Rain and wash water must not get under the lid of the electronics compartment. Design the seal that is glued inside the lid; 20 a year.

Everything is centred on the lid. Its inside measures 481 mm fore and aft by 577 mm across, and the folds at its edges have an inside radius of 1.5 mm. Round the opening below stands a steel rim, 3 mm thick, whose outside measures 473 by 554 mm. Its top edge presses into the seal.

With the lid screwed down, 3.5 mm remain between that edge and the lid. Only four screws pull the lid, all at its front and rear ends, so the seal must be soft. The lid can sit 1 mm off centre in any direction. It is opened often, outdoors, at up to 35 °C.

Four screws can't squeeze solid rubber over a rim about 2 m long, so the seal is closed-cell foam. It gives way easily and takes up no water.

At 5 mm thick it is squeezed to 3.5 mm, or 30%. That leaves some reserve where the lid bows between its screws.

The seal is one closed frame, cut flat from sheet, so no joint can leak at a corner. It measures 478 × 562 mm outside and 455 × 540 mm inside. Fore and aft, the outer edge stops 1.5 mm from the lid's wall, clear of the fold.

The band is 11.5 mm wide at front and rear, and 11 mm at the sides. It reaches at least 2.5 mm beyond the steel rim on each side, so the rim still lands on foam when the lid sits 1 mm off. The width also gives the glue enough area.

The part in build123d (millimetres):

```python
"""Lid gasket."""

from build123d import *

SKIN = 1.5
LID_REAR = -404
LID_FRONT = 80
LID_BAR_T = 3
LID_PLAY = 4
FOAM_T = 5
LID_BAR_HALF, LID_HALF = 277, (LID_FRONT - LID_REAR) / 2
LID_BAR_X = LID_HALF - SKIN - LID_PLAY

with BuildPart() as gasket:
    with BuildSketch():
        RectangleRounded(2 * (LID_HALF - 2 * SKIN), 2 * (LID_BAR_HALF + 4), 2)
        RectangleRounded(2 * (LID_BAR_X - LID_BAR_T - 6), 2 * (LID_BAR_HALF - LID_BAR_T - 4), 2, mode=Mode.SUBTRACT)
    extrude(amount=FOAM_T)

result = gasket.part
```
